- Covers one end of a hair straightener's hinge pin, for looks and to keep hair out. It is pressed on by hand as the last step and stays on.
- Datum: the hinge axis, and the flat seat on the ear's outside, 15 mm across.
- Under the seat: a recess 12.6 mm across and 2.6 mm deep. The pin's or screw's head, up to 6.5 mm across, fills it to 0.4 mm below the seat.
- In the recess's floor: two opposite windows, each 3.3 mm wide and reaching from 4.3 to 6.0 mm from the axis. The ear's inner face is 4.0 mm below the seat.
- Beyond that face the other arm's hub turns, 7.6 mm across. Wires start 6.9 mm from the axis.
- Cool, damp, touched by fingers, near a battery.
- Two per product, 200,000 a year.

It has to snap on and stay, so I want a tough unfilled plastic: flame-retardant polycarbonate. It is moulded with the parting at its flat back and a slide behind each barb.

The cap is a shallow dome, 14.8 mm across and 1.9 mm high, with 0.1 mm of room round its edge. The flat back clears the heads in the recess.

Two tabs, 3 mm wide and about 1 mm thick, go through the windows. Their barbs stand 0.35 mm past the window's edge and catch 4.15 mm below the seat, 0.15 mm beyond the ear's inner face, so they always snap home. Bending them in costs about 1.5 x 1.05 x 0.35 / 4.15² = 3 % strain, which polycarbonate stands for a single fitting. The windows leave 0.5 mm behind the tabs for that.

The tabs stay between 4.8 and 6.6 mm from the axis, clear of both the hub and the wires.

CAD program (FreeCAD, mm):

```python
"""Hinge cap."""

import math

import FreeCAD as App
import Part
from FreeCAD import Vector

CAP_R, CAP_H = 7.5, 1.9
EAR_OUT = 16
EAR_IN = 12
TAB_Y = 6
TAB_W = 3
BARB = 0.35
CAP_CATCH = EAR_IN - EAR_OUT - 0.15

radius, catch = CAP_R - 0.1, CAP_CATCH

# domed top, level at the axis
rim = radius - 0.02
dome_r = (rim**2 + (CAP_H - 1) ** 2) / (2 * (CAP_H - 1))
half = math.asin(rim / dome_r) / 2
dome_mid = Vector(dome_r * math.sin(half), 0, CAP_H - dome_r * (1 - math.cos(half)))

center, foot = Vector(0, 0, 0), Vector(radius, 0, 0)
shoulder, top = Vector(rim, 0, 1), Vector(0, 0, CAP_H)
profile = Part.Wire([
    Part.LineSegment(center, foot).toShape(),
    Part.LineSegment(foot, shoulder).toShape(),
    Part.Arc(shoulder, dome_mid, top).toShape(),
    Part.LineSegment(top, center).toShape(),
])
cap = Part.Face(profile).revolve(Vector(0, 0, 0), Vector(0, 0, 1), 360)
rim_edges = [e for e in cap.Edges if all(abs(v.Z - 1) < 1e-6 for v in e.Vertexes)]
cap = cap.makeFillet(0.5, rim_edges)

tab = [(-1.15, 0), (-1.08, catch - 1.1), (-0.08, catch - 1.1), (BARB, catch - 0.2), (BARB, catch), (-0.05, catch), (-0.05, 0)]
points = [Vector(TAB_Y + u, -TAB_W / 2, w) for u, w in tab]
clip = Part.Face(Part.makePolygon(points + points[:1])).extrude(Vector(0, TAB_W, 0))

result = cap.fuse(clip).fuse(clip.mirror(Vector(0, 0, 0), Vector(1, 0, 0)))
Part.show(result)
```
